Two thin steel bands run the length of an air cylinder and end inside its covers, one above the other. This part keeps them apart while screws clamp them, and closes the opening through which fitters reach their tails.

Sizes are from the tunnel's floor and the cover's outer face:
- Tunnel: 11.8 mm wide, 3.6 mm high, through the 15.5 mm thick cover.
- Window in the outer face: 12 x 8 mm, corners 1.7 mm, 3.5 mm deep, its centre 0.2 mm above the floor.
- Lower band: 7 x 0.15 mm, on the floor. Upper band: 9 mm wide, its underside 2.5 mm up. Both end 2.1 mm in.
- Two screws press down on the upper band through a plate, 6 and 11 mm in, with about 100 N each.
- It slides in from outside, between bands already in place, and nothing may stand out of the cover.
- Quantity: 6,000 a year.

One moulding does both jobs: a flat tongue between the bands and a head that fills the window. The tongue is squeezed, so the material is PBT with 30% glass.

The tongue is 2.35 mm thick, exactly the space between the lower band's top and the upper band's underside. The screws therefore press both bands through it against the tunnel's floor. It is 9.3 mm wide, which supports the whole 9 mm band and leaves 1.25 mm a side in the tunnel. It runs to the cover's inner face, and its last 1.5 mm taper by 0.4 mm above and below, so it finds its way between the bands.

The head is 1.2 mm thick and has 0.25 mm of clearance all round in the window. It sits 0.7 mm below the outer face, and its back stops 0.2 mm short of the bands' ends. Its rim has 2° of draft. Its front has a shallow recess, 5 x 4 mm.

The part in build123d (millimetres):

```python
"""Band clamp. Its head shuts the window. Its tongue lies between the bands, so the set screws clamp both against the tunnel's floor.
Z counts from the cover's underside, which puts the tunnel's floor at BORE_TOP, 21.5; Y counts inward from the cover's outer face.
SEAL stands for the lower band, DUST for the upper."""

from build123d import *

COVER_L = 15.5
WINDOW_W, WINDOW_H, WINDOW_R, WINDOW_Z = 12, 8, 1.7, 21.7
CLAMP_SUNK, CLAMP_GAP, RECESS_W, RECESS_H, RECESS_DEPTH = 0.7, 0.25, 5, 4, 0.3
CLAMP_T, TONGUE_W, NOSE_L, NOSE_DROP = 1.2, 9.3, 1.5, 0.4
BORE_H = 14
BORE_Z = 14.5
BORE_TOP = BORE_Z + BORE_H / 2
DUST_Z = 24
SEAL_T = 0.15
SEAL_Z = BORE_TOP + SEAL_T


def across(y):
    """The plane of a cross-section; it faces the front."""
    return Plane.XZ.offset(-y)


back, nose = CLAMP_SUNK + CLAMP_T, COVER_L - NOSE_L
with BuildPart() as clamp:
    with BuildSketch(across(back)), Locations((0, WINDOW_Z)):
        RectangleRounded(WINDOW_W - 2 * CLAMP_GAP, WINDOW_H - 2 * CLAMP_GAP, WINDOW_R - CLAMP_GAP)
    extrude(amount=CLAMP_T, taper=2)
    with BuildSketch(across(CLAMP_SUNK)), Locations((0, WINDOW_Z)):
        RectangleRounded(RECESS_W, RECESS_H, 0.3)
    extrude(amount=-RECESS_DEPTH, mode=Mode.SUBTRACT)
    with BuildSketch(Plane.YZ):  # the tongue, with a tapered nose
        Polygon((back, SEAL_Z), (nose, SEAL_Z), (COVER_L, SEAL_Z + NOSE_DROP), (COVER_L, DUST_Z - NOSE_DROP), (nose, DUST_Z), (back, DUST_Z), align=None)
    extrude(amount=TONGUE_W / 2, both=True)
    with BuildSketch(Plane.YZ):  # draft on the head's back
        Polygon((back, SEAL_Z), (back - 0.1, WINDOW_Z - WINDOW_H / 2), (back, WINDOW_Z - WINDOW_H / 2), align=None)
    extrude(amount=WINDOW_W, both=True, mode=Mode.SUBTRACT)

result = clamp.part
```
